- Shuts the rear of a gripper's air cylinder and carries its air connector. 3,000 a year.
- Datum: centre of the body's rear face, z into the cylinder.
- Body: seat of 11.5 mm diameter to z = 2.45, then a cone at 30° to the axis down to the 11 mm bore. The body has two 1.5 mm cross holes at z = 1.7, 4.2 mm to each side of the axis.
- Piston: comes to rest against this part at z = 4.8, and air must get under it.
- Seal: O-ring 9 x 1 mm.
- Connector: M5 x 0.8, about 5.8 mm deep from a flat face, with a 7 mm gasket.
- Pressure up to 0.8 MPa, or 76 N on the bore. Oily air at up to 50 °C.

The connector needs 5.8 mm of depth, but the piston rests only 4.8 mm inside the body. So an 8 mm boss stands 1.5 mm out of the rear. It gives 6.3 mm in all and a flat face for the 7 mm gasket. The M5 thread goes right through and opens into a 5.6 mm sink, which lets air under the resting piston.

An 11.46 mm collar centres the plug in its seat, and the cone stops it, so no shoulder is needed outside. The O-ring groove is 9.4 mm in diameter and 1.3 mm wide. It leaves 0.8 mm for a 1 mm cord, a squeeze of 20 %.

Two 1.5 mm cross holes take spring pins that hold the 76 N. They leave 0.95 mm to the port's thread.

All of this is round apart from the cross holes, so the plug is turned from 6061-T6 in two chuckings, cross drilled and anodised.

The part in CadQuery (millimetres):

```python
"""Plug."""

import math
import cadquery as cq

LEAD_IN = 0.3  # chamfer at holes and ends
PISTON_PLAY = 0.05  # on the diameter
PORT_THREAD = 5


class CAP:
    length = 4.8
    collar = 0.5
    play = 0.04
    gap = 0.05
    cone_y = 2.45
    cone_angle = 30
    pin_d = 1.5
    pin_y = 1.7


class NECK:  # static O-ring ahead of the pins
    y = 3
    width = 1.3
    gland = 0.8


RIM_CHAMFER = 0.15  # on the narrow lands of caps and pistons
AIR_SINK_D = 5.6  # lets the air under the seated piston


class LARGE:
    bore = 11
    cap_pin_offset = 4.2


class PLAIN:
    frame = LARGE
    cap_length = 1.5


PLUG_BOSS_D = 8  # carries the gasket


def seat_d(f):
    return f.bore + CAP.collar


def cone_y(f, d):
    """Where the seat's cone has that diameter."""
    return CAP.cone_y + (seat_d(f) - d) / 2 / math.tan(math.radians(CAP.cone_angle))


def neck_d(f):
    return f.bore - 2 * NECK.gland


def spigot_profile(f):
    """(r, z) from the shoulder over collar, cone and the O-ring's groove to the end."""
    collar, neck, land, front = (seat_d(f) - CAP.play) / 2, neck_d(f) / 2, (f.bore - PISTON_PLAY) / 2, NECK.y + NECK.width
    return [(collar, -CAP.gap), (collar, cone_y(f, 2 * collar)), (land, cone_y(f, 2 * land)), (land, NECK.y), (neck, NECK.y), (neck, front),
            (land, front), (land, CAP.length - RIM_CHAMFER), (land - RIM_CHAMFER, CAP.length)]


def cap_pin_holes(f):
    return (
        cq.Workplane("XZ")
        .pushPoints([(side * f.cap_pin_offset, CAP.pin_y) for side in (1, -1)])
        .circle(CAP.pin_d / 2)
        .extrude(seat_d(f), both=True)
    )


def cap(g, outside, port):
    """outside: (r, z) from the port's face to the shoulder; port: (r, z) from the air sink back to the thread."""
    rear = -g.cap_length
    profile = [(PORT_THREAD / 2 + LEAD_IN / 2, rear), *outside, *spigot_profile(g.frame), (AIR_SINK_D / 2, CAP.length),
               *port, (PORT_THREAD / 2, rear + LEAD_IN / 2)]
    return (
        cq.Workplane("XZ")
        .polyline(profile)
        .close()
        .revolve(360, (0, 0, 0), (0, 1, 0))
        .cut(cap_pin_holes(g.frame))
    )


rear, r, port = -PLAIN.cap_length, PLUG_BOSS_D / 2, PORT_THREAD / 2

result = cap(PLAIN, [(r - LEAD_IN, rear), (r, rear + LEAD_IN), (r, -CAP.gap)], [(port, CAP.length - AIR_SINK_D / 2 + port)])
```
